We need the saddle that carries a screwdriving head along a horizontal beam. Datum: middle of the rail-seat plane; u along travel, v up, w forward.

- Four rail blocks: tops at w 16, centres u ±25, v ±22.5, 32 wide, M3 holes 20 x 25.
- Belt bracket: two M4 at u ±12, v 2; below w 16 it fills v -2 to 6, and out to v 14 within u ±3.5.
- Vertical unit: flat rear face at w 39, M4 at u ±32, v ±44; two 4 mm dowels at u 12, v ±44.
- Fixed cover in between: v ±36, w 25 to 36. Beam walls: inner faces at v ±44, up to w 25.
- A 15 mm long buffer with M4 stud on each end, at v 0, w 20. Columns stand 430 apart; travel is 300 plus 4 at each end.

Loads: 680 N upward, 188 in front of the datum; 1.2 kN on a buffer. Make 300 a year.

The saddle must get round a cover that never moves, so it is a channel: an 8 mm web on the blocks, and two arms that pass above and below the cover with 2.6 mm to spare. Column spacing, travel and buffers leave 92 mm of length, and I use all of it.

The arms are 4.6 mm thick where they pass the beam's walls and widen to 10.9 mm in front, which gives the M4 threads and dowels their metal. The 680 N load puts 101 N m on the front joint, or 1.15 kN on each arm. With bending, the neck sees about 30 MPa.

I mill it from 6061 plate. The block seat is cut while the piece stands on its finished arms, so both faces are parallel. A 3 mm rib, 1.5 mm high, lies against one rail's blocks and squares the saddle to the rail. All screw heads on the web are sunk, because the cover passes 1 mm over it.

CAD program (FreeCAD, mm):

```python
"""X saddle."""

import FreeCAD as App
import Part
from FreeCAD import Vector

RIGHT, UP, DOWN = Vector(1, 0, 0), Vector(0, 0, 1), Vector(0, 0, -1)
BOTH = (-1, 1)
PITCH = {3: 0.5, 4: 0.7}
CLEARANCE = {3: 3.4, 4: 4.5}
COUNTERBORE = {3: 6.5, 4: 8}
DOWEL_D = 4
DOWEL_HOLE = 6
PRESS = 0.02
COLUMN_W = 92
COLUMN_Y = 441
BEAM_FRONT = 25
BUFFER_THREAD = 9.5
BUFFER_W = 20
RAIL_V = 22.5
BLOCK_PITCH = 50
RAIL15 = dict(top=16, block_w=32, holes=(20, 25))  # MGN15C
TONGUE_SCREWS = [(-12, 2), (12, 2)]
SADDLE_L, SADDLE_RIB = 92, (3, 1.5)  # the blocks of one rail lie against the rib
X_SADDLE_T = 8
Z_REAR = 381
HOUSING_SCREW = (32, 44)

foot = RAIL15["top"]
face = COLUMN_Y - COLUMN_W / 2 + BEAM_FRONT - Z_REAR


def corners(x, y, z=0):
    """The corners of a centred pattern."""
    return [Vector(a * x / 2, b * y / 2, z) for a in BOTH for b in BOTH]


def drill(d, at, grip, sink):
    """Counterbore and clearance hole for a screw whose head lies at a point."""
    return [
        Part.makeCylinder(COUNTERBORE[d] / 2, sink, at),
        Part.makeCylinder(CLEARANCE[d] / 2, grip, at, DOWN),
    ]


def tap(d, depth, at, way):
    """Thread and tap drill, from a point into the part."""
    return [
        Part.makeCylinder(d / 2, depth, at, way),
        Part.makeCylinder((d - PITCH[d]) / 2, depth + 2.5 * PITCH[d], at, way),
    ]


def x_saddle_profile():
    """A channel whose two arms reach over and under the X cover."""
    half = [
        (43.2, foot),
        (43.2, BEAM_FRONT + 1),
        (49.5, BEAM_FRONT + 1),
        (49.5, face),
        (38.6, face),
        (38.6, foot + X_SADDLE_T),
    ]
    points = half + [(-y, z) for y, z in reversed(half)]
    points.append(points[0])
    return Part.Face(Part.makePolygon([Vector(-SADDLE_L / 2, y, z) for y, z in points]))


saddle = x_saddle_profile().extrude(RIGHT * SADDLE_L)

# The rib
flank = RAIL15["block_w"] / 2 - RAIL_V
rib = Part.makeBox(SADDLE_L, SADDLE_RIB[0], SADDLE_RIB[1], Vector(-SADDLE_L / 2, flank, foot - SADDLE_RIB[1]))
saddle = saddle.fuse(rib).removeSplitter()

holes = []

# Rail blocks
grip = 8 - 3.5
for block in corners(BLOCK_PITCH, 2 * RAIL_V):
    for p in corners(*RAIL15["holes"], foot + grip):
        holes += drill(3, block + p, grip, X_SADDLE_T - grip)

# Belt bracket
grip = X_SADDLE_T - 4.5
for x, y in TONGUE_SCREWS:
    holes += drill(4, Vector(x, y, foot + grip), grip, 4.5)

# The tapped holes for the buffers' studs
for s in BOTH:
    holes += tap(4, BUFFER_THREAD, Vector(s * SADDLE_L / 2, 0, BUFFER_W), RIGHT * -s)  # M4

# Housing screws, M4x10 through 3 mm
for p in corners(2 * HOUSING_SCREW[0], 2 * HOUSING_SCREW[1], face):
    holes += tap(4, 10 - 3 + 2 * PITCH[4], p, DOWN)

# Dowel holes: a press fit below the joint face
for s in BOTH:
    at = Vector(12, s * HOUSING_SCREW[1], face)
    holes.append(Part.makeCylinder((DOWEL_D - PRESS) / 2, DOWEL_HOLE, at, DOWN))

for hole in holes:
    saddle = saddle.cut(hole)

result = saddle.removeSplitter()
Part.show(result)
```
